- Eight of these are needed a year, four to a machine, to hold up a fixed ring for a dressed mannequin.
- Datum: machine axis for radius, floor for height.
- Foot: stands on a level steel tube, 25 wide, whose top is at height 865 and which reaches in to radius 290.
- Head: meets the underside of a ring of 25 mm square steel tube, at height 1,040. The ring's middle line is at radius 302.5.
- A carriage moves up and down inside radius 240.
- Load: 200 N down, if one post takes it all.
- Used indoors and in view.

The gap between stub and ring sets the length: 1,040 − 865 = 175 mm. What remains is the section. Mild steel tube, 25 square with a 1.2 mm wall, covers the ring's full width and the width of the tube below, so it can be welded on all sides without overhang.

Strength doesn't decide it: 200 N on 110 mm² is under 2 MPa. At radius 290 its inner face clears the carriage's space by 50 mm.

Both ends are sawn square. Welding shuts them, so a 3 mm hole halfway up lets the air out; otherwise it would blow through the last of the weld.

The model, in CadQuery:

```python
"""Ring post, drawn lying along X about its middle: +X is up, and the vented side, -Z, faces the machine's axis."""

import cadquery as cq

TUBE, TUBE_R = 25, 2.5
CAGE_WALL = 1.2
HALF = TUBE / 2
VENT = 3  # lets the air out of a tube that is welded shut
LUG_H = 40
INNER_HINGE_Z = 905
SIDE_TIE_Z = INNER_HINGE_Z - LUG_H - HALF
RING_TOP = 1065
LENGTH = RING_TOP - TUBE - SIDE_TIE_Z - HALF

BORE = TUBE - 2 * CAGE_WALL

bore = cq.Workplane("XY").box(LENGTH, BORE, BORE).edges("|X").fillet(TUBE_R - CAGE_WALL)
vent = cq.Workplane("XY").circle(VENT / 2).extrude(-TUBE)

tube = (
    cq.Workplane("XY")
    .box(LENGTH, TUBE, TUBE)
    .edges("|X")
    .fillet(TUBE_R)
    .cut(bore)
    .cut(vent)
)

result = tube
```
